A pallet shuttle's deck, folded from 4 mm sheet, needs a stiff pad where the lift pushes up. This is the pad for two diagonally opposite corners, 200 a year.

Origin: the middle of the lifting yoke's top edge, with x outboard and y toward the shuttle's nearer end. The yoke is 100 mm long and 15 mm thick, with M8 threads at (0, −36) and (0, 5). A guide pin hangs at (−16, 98.7). It has a 16 mm spigot, 5 mm high, and four M8 threads on a 19 mm radius, on the diagonals.

The deck lies on top. Its M6 screws are at x −57 and 0, each at y −56.5, −15.5 and 25.5, plus one at (94, 0) near the outer skirt.

The deck's inner skirt is at x −70. A chassis plate at x 33 to 41 rises past the pad's level, with an opening from y −33 to 33. The yoke pushes with 5.5 kN, half of which may go to the outer skirt.

Half the load lands far outboard, so the pad is a T: an 80 mm wide body over yoke and pin, and a 60 mm wide arm reaching x 104. The arm runs from y −30 to 30, through the chassis plate's opening.

With the load at its tip, the arm's root sees 2.75 kN × 90 mm = 248 N m. In 12 mm plate that is 248,000 / (60 × 12² / 6) = 172 MPa, so I use S355. The profile is laser-cut with 8 mm corner radii and then zinc plated.

The body runs from y −68.5, 12 mm past the last deck screw, to y 132, beyond the guide pin. One plate thus fixes yoke and pin to each other. A reamed 16 mm hole locates the pin's spigot.

The M8 screws go in from above, countersunk, because the deck sheet must lie flat on the pad. The seven M6 holes are tapped, as nuts beneath could not be reached.

The model, in CadQuery:

```python
"""Long lift pad."""

from math import cos, radians, sin
import cadquery as cq

CLEAR = {3: 3.4, 4: 4.5, 5: 5.5, 6: 6.6, 8: 9, 10: 11}
SUNK = 2.24  # head of an ISO 10642 screw, in diameters
CHAIN_PITCH = 15.875
LIFT_Y = 55 * CHAIN_PITCH / 4
YOKE_X = 406
YOKE_W = 100
YOKE_SCREW_YS = (-36, 5)
PAD_XS, PAD_END_Y, PAD_ARM, PAD_T, PAD_EDGE = (340, 420, 510), 350, 60, 12, 12  # each pad has an arm out to the deck's outer skirt
GUIDE_X = 390
GUIDE_Y = 317
GUIDE_SPIGOT = (16, 5)
PIN_BOLT_R = 19
PAD_SCREW_XS, PAD_SCREW_PITCH, PAD_SCREW_SHIFT = (349, 406), 41, -15.5
EDGE_SCREW_X, ARM_SCREW_Y = 500, 218


def circle_of(radius, angles):
    return [(radius * cos(radians(a)), radius * sin(radians(a))) for a in angles]


def square_of(radius):
    return circle_of(radius, (45, 135, 225, 315))


def hook(points, centre):
    return [(centre[0] + x, centre[1] + y) for x, y in points]


def pad_screws(end):
    return [(x, end * LIFT_Y + PAD_SCREW_SHIFT + k * PAD_SCREW_PITCH) for x in PAD_SCREW_XS for k in (-1, 0, 1)] + [(EDGE_SCREW_X, end * ARM_SCREW_Y)]


end = 1

screws, guide = hook(pad_screws(end), (-YOKE_X, -end * LIFT_Y)), (GUIDE_X - YOKE_X, end * (GUIDE_Y - LIFT_Y))
inside, outside, tip = [x - YOKE_X for x in PAD_XS]
near, far, arm = -max(YOKE_W / 2, PAD_EDGE + max(-end * y for _, y in screws)), PAD_END_Y - LIFT_Y, PAD_ARM / 2
corners = [(inside, near), (outside, near), (outside, -arm), (tip, -arm), (tip, arm), (outside, arm), (outside, far), (inside, far)]

result = (
    cq.Workplane("XY")
    .polyline([(x, end * y) for x, y in corners])
    .close()
    .extrude(PAD_T)
    .edges("|Z")
    .fillet(8)
    .faces(">Z")
    .workplane(origin=(0, 0, PAD_T))
    .pushPoints(screws)
    .hole(6)
    .pushPoints([guide])
    .hole(GUIDE_SPIGOT[0])
    .pushPoints([(0, y) for y in YOKE_SCREW_YS] + hook(square_of(PIN_BOLT_R), guide))
    .cskHole(CLEAR[8], SUNK * 8, 90)
)
```
